- One of two cheeks that hold a folding drone propeller's blades. Datum: rotor axis; z = 0 is the motor side.
- Blade pivots: 8 mm bolts at (±30, 0). Their heads are 13 mm round with flats 11 mm apart, lie on the motor side and must not turn.
- A 13 mm spigot centres the plate from each side.
- Screws M3: four on a 20 mm circle at 45°, two at (0, ±10.5).
- On the blade side either a disc spring, 20 mm across, or a toothed washer bears at each pivot. The washer has two lugs 2.45 mm wide and 0.9 mm high, between 6.5 and 8.5 mm from the pivot along y.
- Worst outward pull: 5.4 kN at each pivot, in opposite directions.
- Rain, dust. 1,000 a year.

The two pulls stretch the plate from pivot to pivot. Straight across the centre, through the spigot's bore and the screw holes at (0, ±10.5), 30 mm² is left at 3.5 mm thickness: 5,400 / 30 = 180 MPa. The weakest section slants from the bore out through two of the screw holes at 45°, where walls of 1.8 and 2.2 mm on each side leave 27 mm². There 5,400 / 27 = 200 MPa acts at 45° to the section, which makes 141 MPa of tension and 141 MPa of shear, together √(141² + 3 × 141²) = 282 MPa. 7075-T6 yields near 500 MPa, so it bears this with room.

The outline follows the load: lobes of 11 mm radius round the pivots, necks 18 mm wide, and 3.8 mm of margin round the screws' centres. The necks run into the middle with 6 mm fillets.

A pocket 1 mm deep and 11.1 mm wide holds each bolt head by its flats, so one key is enough to tighten the hinge. On the blade side, slots 2.5 mm wide and 1 mm deep take the washer's lugs. Where a spring lies there, it bears on its rim, just outside the slots.

I mill outline, pivot holes and centre bore in one set-up, which keeps both blades at equal radius. Hard anodising protects the faces on which a spring bears.

The part in CadQuery (millimetres):

```python
"""Hub plate. The plate on the motor's side; z = 0 is its face toward the motor."""

import math
import cadquery as cq

LEAD_IN = 0.3
M3_CLEAR = 3.4
MOUNT_R = 10
SPIGOT_D = 13
HUB_PLATE_T = 3.5
HUB_PLATE_MARGIN = 3.8
PIVOT_X, LOBE_R, NECK_W, NECK_FILLET = 30, 11, 18, 6
KEEPER_Y = 10.5
PLATE_EDGE_R = 1
PIVOT_D = 8
PIVOT_HEAD_D = 13
BOLT_FLATS = 11
BOLT_POCKET = 1
BOLT_POCKET_R = 3.1
HEAD_PLAY = 0.2
TOOTH_R0 = 6.5
LUG_R1 = 8.5
LUG_SLOT_W = 2.5
LUG_SLOT_DEPTH = 1


def on_circle(radius, count, start=0):
    return [(radius * math.cos(math.radians(start + 360 * k / count)), radius * math.sin(math.radians(start + 360 * k / count))) for k in range(count)]


def corners(x, y):
    return [(x, y), (-x, y), (-x, -y), (x, -y)]


MOUNT_SCREWS = on_circle(MOUNT_R, 4, 45)
KEEPERS = [(0, KEEPER_Y), (0, -KEEPER_Y)]
PIVOTS = [(PIVOT_X, 0), (-PIVOT_X, 0)]


def hub_plate_blank():
    return (
        cq.Workplane("XY")
        .polyline(sorted(MOUNT_SCREWS + KEEPERS, key=lambda p: math.atan2(p[1], p[0])))
        .close()
        .offset2D(HUB_PLATE_MARGIN)
        .extrude(HUB_PLATE_T)
        .union(cq.Workplane("XY").rect(2 * PIVOT_X, NECK_W).extrude(HUB_PLATE_T))
        .union(cq.Workplane("XY").pushPoints(PIVOTS).circle(LOBE_R).extrude(HUB_PLATE_T))
        .edges("|Z")
        .filter(lambda e: abs(abs(e.Center().y) - NECK_W / 2) < 1e-4)
        .fillet(NECK_FILLET)
    )


def bolt_pockets():
    return (
        cq.Workplane("XY")
        .pushPoints(PIVOTS)
        .rect(PIVOT_HEAD_D + 2 * HEAD_PLAY, BOLT_FLATS + HEAD_PLAY / 2)
        .extrude(BOLT_POCKET)
        .edges("|Z")
        .fillet(BOLT_POCKET_R)
    )


plate = (
    hub_plate_blank()
    .faces("<Z")
    .edges()
    .fillet(PLATE_EDGE_R)
    .faces(">Z")
    .workplane(origin=(0, 0, 0))
    .hole(SPIGOT_D)
    .pushPoints(PIVOTS)
    .hole(PIVOT_D)
    .cut(bolt_pockets())
    .edges("%CIRCLE")
    .filter(lambda e: e.IsClosed() and (e.radius() > PIVOT_D / 2 + 1 or e.Center().z < HUB_PLATE_T / 2))
    .chamfer(LEAD_IN)
    .pushPoints(MOUNT_SCREWS + KEEPERS)
    .hole(M3_CLEAR)
    .pushPoints(corners(PIVOT_X, (TOOTH_R0 + LUG_R1) / 2))
    .slot2D(LUG_R1 - TOOTH_R0 + LUG_SLOT_W, LUG_SLOT_W, 90)
    .cutBlind(-LUG_SLOT_DEPTH)
)

result = plate
```
